- Outlet of a PP carboy: it joins the blown wall to a removable tap.
- Datum: the flat outside of the wall, 38 mm across and 3 mm thick, with a 25 mm hole. The joint is permanent and must leave no crevice.
- Tap inlet: a socket of 18 mm bore, whose end face stands 19 mm out.
- O-ring in the socket: 14.5 mm bore, 2 mm cord, centred 24 mm out.
- Hand nut: 1 1/8-12 thread (28.6 mm major), whose near end comes to 10 mm from the wall. It pulls the tap inward and is tightened with up to 2 N m.
- A hose pushed onto the tap presses up with 60 N, 71.5 mm out.
- Liquid at up to 6 kPa; steam at 121 °C.
- 20,000 a year.

The wall is PP, so the boss is PP too and can be fused in with a hot tool. Its pilot is 25.3 mm across, 0.3 over the hole, and 4 mm long, so it melts through the whole wall. A 35 mm flange, 3 mm thick, sets the depth.

The hose gives the worst load: 60 × 71.5 = 4,290 N mm. Over the pilot ring's 740 mm³ that is about 6 MPa, which PP bears easily.

The threaded length ends in a shoulder 19 mm out, against which the nut clamps the tap. Beyond it a nipple of 17.6 mm runs 10 mm into the socket. Its groove is 14.8 mm across, which squeezes the 2 mm cord to 1.6 mm, or 20%. The nipple's end is tapered to enter easily.

The bore is 21 mm behind the shoulder and 10.5 mm in the nipple, which keeps the walls even for moulding. Two jaws form the thread and the groove.

CAD program (FreeCAD, mm):

```python
"""Boss. Weld pilot, flange, thread, and the nipple with its O-ring groove."""

import math

import FreeCAD as App
import Part
from FreeCAD import Vector

WALL = 3
HOLE_D = 25
BOSS_D = 28.6
BOSS_L = 19
BOSS_BORE = 21
FLANGE_D, FLANGE_T = 35, 3
PILOT_L, WELD_BITE = WALL + 1, 0.15  # welded pilots are this much oversize on each side, and fuse over their length
NIPPLE_D, NIPPLE_L, NIPPLE_BORE, NIPPLE_GROOVE_D, NIPPLE_GROOVE_AT = 17.6, 10, 10.5, 14.8, 24
GROOVE_W = 2.8


def turned(points):
    """A solid of revolution about Z through points (radius, height); a third number rounds that corner."""
    corners = [Vector(point[0], 0, point[1]) for point in points]
    edges = []
    last = corners[-1]
    for i, point in enumerate(points):
        corner = corners[i]
        if len(point) == 3:
            radius = point[2]
            back = (corners[i - 1] - corner).normalize()
            ahead = (corners[i + 1] - corner).normalize()
            half = back.getAngle(ahead) / 2
            start = corner + back * (radius / math.tan(half))
            middle = corner + (back + ahead).normalize() * (radius / math.sin(half) - radius)
            stop = corner + ahead * (radius / math.tan(half))
            edges.append(Part.LineSegment(last, start).toShape())
            edges.append(Part.Arc(start, middle, stop).toShape())
            last = stop
        else:
            edges.append(Part.LineSegment(last, corner).toShape())
            last = corner
    profile = Part.Face(Part.Wire(edges))
    return profile.revolve(Vector(0, 0, 0), Vector(0, 0, 1), 360)


def boss_bore():
    return turned([(0, -PILOT_L), (BOSS_BORE / 2 + 0.4, -PILOT_L), (BOSS_BORE / 2, BOSS_L - 4, 1), (NIPPLE_BORE / 2 + 0.2, BOSS_L - 2.5, 1), (NIPPLE_BORE / 2, BOSS_L + NIPPLE_L), (0, BOSS_L + NIPPLE_L)])


r, pilot, nipple, groove, end = BOSS_D / 2, HOLE_D / 2 + WELD_BITE, NIPPLE_D / 2, NIPPLE_GROOVE_D / 2, BOSS_L + NIPPLE_L
low, high = NIPPLE_GROOVE_AT - GROOVE_W / 2, NIPPLE_GROOVE_AT + GROOVE_W / 2
part = turned([(0, -PILOT_L), (pilot - 0.5, -PILOT_L), (pilot - 0.03, -WALL), (pilot, 0), (FLANGE_D / 2, 0), (FLANGE_D / 2, FLANGE_T - 1), (FLANGE_D / 2 - 0.7, FLANGE_T - 0.2), (r, FLANGE_T, 1), (r, BOSS_L - 1.2), (r - 1.2, BOSS_L),
               (nipple, BOSS_L, 0.6), (nipple, low), (groove, low, 0.3), (groove, high, 0.3), (nipple, high), (nipple, end - 1.5), (nipple - 0.8, end), (0, end)])

result = part.cut(boss_bore())
Part.show(result)
```
